- Closes the rear of a machine guard; people must see in but not reach in.
- Opening between aluminium profiles: 1,040 wide, 1,050 high. Datum: its lower corner.
- Fixing points lie 18 mm in from the edges: one at each corner and, where an edge is longer than 800 mm, one at its middle.
- Each point has an M5 screw in a metal sleeve of 8 mm diameter with a 20 mm flange. The sleeve is cut to suit the pane's thickness.
- From the fixing seats to the frame's outer face is 6 mm; the pane should not stand proud.
- Temperature may move 25 °C either way. 40 a year.

Polycarbonate survives a knock that would shatter acrylic, so I use it in 4.76 mm sheet, which stays inside the 6 mm recess. The tint is bronze. The pane is flat, and a router cuts outline and holes in one go.

It measures 1,036 x 1,046 mm, 2 mm smaller than the opening on every side. Between the outer holes, 1,014 mm apart, the sheet grows about 1.1 mm more than the aluminium over 25 °C. That is 0.55 mm at each end. Holes of 9.5 mm round the 8 mm sleeves allow 0.75 mm, so the pane neither buckles nor pulls on its screws.

All four edges are longer than 800 mm, which makes eight holes. The middle ones matter: halving an edge's free length cuts its bow under a push to about an eighth. Corners are rounded to 3 mm.

CAD program (OpenSCAD, mm):

```openscad
// Rear pane.

$fn = 96;

THIN_PLATE = 4.76;
BAR = 40;
BRACKET_TAP = 18;
PANE_GAP = 2;
PANE_HOLE = 9.5;
PANE_SPAN = 800;
CELL_L = 1120;
DECK_Z = 670;
ROOF_Z = 1760;
POST_H = ROOF_Z - BAR - DECK_Z;
PANE_RADIUS = 3;
eps = 0.01;

// The four corners of a rectangle.
function grid(wide, deep, at = [0, 0]) =
    [for (i = [-1, 1], k = [-1, 1]) at + [i * wide / 2, k * deep / 2]];

// The holes at the middle of each long edge of an opening.
function edge_middles(wide, high) = concat(
    wide > PANE_SPAN ? [[wide / 2, BRACKET_TAP], [wide / 2, high - BRACKET_TAP]] : [],
    high > PANE_SPAN ? [[BRACKET_TAP, high / 2], [wide - BRACKET_TAP, high / 2]] : []
);

function pane_screws(wide, high) = concat(
    grid(wide - 2 * BRACKET_TAP, high - 2 * BRACKET_TAP, at = [wide / 2, high / 2]),
    edge_middles(wide, high)
);

// A box whose upright edges are rounded.
module block(size, radius) {
    linear_extrude(size.z)
        translate([radius, radius])
            offset(r = radius)
                square([size.x - 2 * radius, size.y - 2 * radius]);
}

module holes(d, depth, spots) {
    for (spot = spots)
        translate([spot.x, spot.y, -eps])
            cylinder(d = d, h = depth + 2 * eps);
}

// A pane for an opening of this size, with a hole over each corner bracket and holder.
module pane(wide, high) {
    difference() {
        translate([PANE_GAP, PANE_GAP, 0])
            block([wide - 2 * PANE_GAP, high - 2 * PANE_GAP, THIN_PLATE], PANE_RADIUS);
        holes(PANE_HOLE, THIN_PLATE, pane_screws(wide, high));
    }
}

pane(CELL_L - 2 * BAR, POST_H);
```
